- The rear half of a placement machine's work table, on which users fix tape holders and board supports wherever a job needs them.
- Datum: the middle of its front edge, where it meets the front half of the table.
- Two side bars run front to rear, 20 mm wide, their middles 290 mm left and right. They take M5 slot nuts. Nothing may stand out past their outer faces.
- A cross bar under the front edge gives a 10 mm ledge, level with the side bars.
- A prop stands 135 mm back, with screw holes 15 and 45 mm left of the datum.
- Fixtures use M3 screws or 2.9 mm pegs. One has four screws on a 150 x 90 mm rectangle, another a pair 30 mm apart.
- Tape feeders reach in from behind to about 185 mm from the datum.
- Load: pushes of 2 N from the nozzles.
- One a machine, 100 a year, at low cost.

This part is mostly holes: 166 of 3.2 mm, free for an M3 screw and close round a 2.9 mm peg. A circuit board supplier drills such patterns as routine, so I use 3.2 mm FR4, drilled and routed to 600 x 150 mm. It is flat and stiff.

The rows lie 15 mm apart with holes every 30 mm, and alternate rows are shifted by 15 mm. A fixture with a 30 mm pair can therefore shift 15 mm sideways from one row to the next, and the 150 x 90 mm pattern also falls on the grid.

Carried only at its ends, the plate would sink 0.9 mm under 2 N: 2 x 580³ / (48 x 22,000 x 410). The cross bar under the front edge and the prop near the rear prevent that, so I keep the sheet thin. Four M5 screws, 10 mm in from the edges, hold it to the side bars. Four more 5.5 mm holes lie over those bars.

CAD program (CadQuery, mm):

```python
"""Auxiliary plate. Its origin is the middle of its underside, 75 behind the datum; +y is to the rear."""

import cadquery as cq

BAR, BAR_LENGTH = 20, 600  # 2020 V-slot profile, slot 6
FACE, END = BAR / 2, BAR_LENGTH / 2
SIDE_X = END - FACE
PLATE_T, PLATE_CORNER, GRID, GRID_D, GRID_COLUMNS = 3.2, 2, 15, 3.2, 18
PLATES = {"Main plate": (-80, 120), "Auxiliary plate": (55, 150)}  # middle, depth
PLATE_BOLT_IN, PLATE_BOLT_D = 10, 5.5
BOTH = (-1, 1)


def corners(across, along):
    return [(i * across / 2, j * along / 2) for i in BOTH for j in BOTH]


def grid_rows(depth):
    """The rows of a plate's staggered holes: y, and the x of each hole."""
    count = depth // GRID - 1
    return [((k - (count - 1) / 2) * GRID, [n * GRID for n in range(-GRID_COLUMNS, GRID_COLUMNS + 1) if (n + k) % 2]) for k in range(count)]


def grid_holes(name):
    return [(x, y) for y, xs in grid_rows(PLATES[name][1]) for x in xs]


def plate_bolts(name):
    return corners(2 * SIDE_X, PLATES[name][1] - 2 * PLATE_BOLT_IN)


def plate_bolt_holes(name):
    return plate_bolts(name) + corners(2 * SIDE_X, BAR)


name = "Auxiliary plate"

result = (
    cq.Workplane("XY")
    .box(BAR_LENGTH, PLATES[name][1], PLATE_T, centered=(True, True, False))
    .edges("|Z")
    .fillet(PLATE_CORNER)
    .faces(">Z")
    .workplane(origin=(0, 0, 0))
    .pushPoints(grid_holes(name))
    .hole(GRID_D)
    .faces(">Z")
    .workplane(origin=(0, 0, 0))
    .pushPoints(plate_bolt_holes(name))
    .hole(PLATE_BOLT_D)
)
```
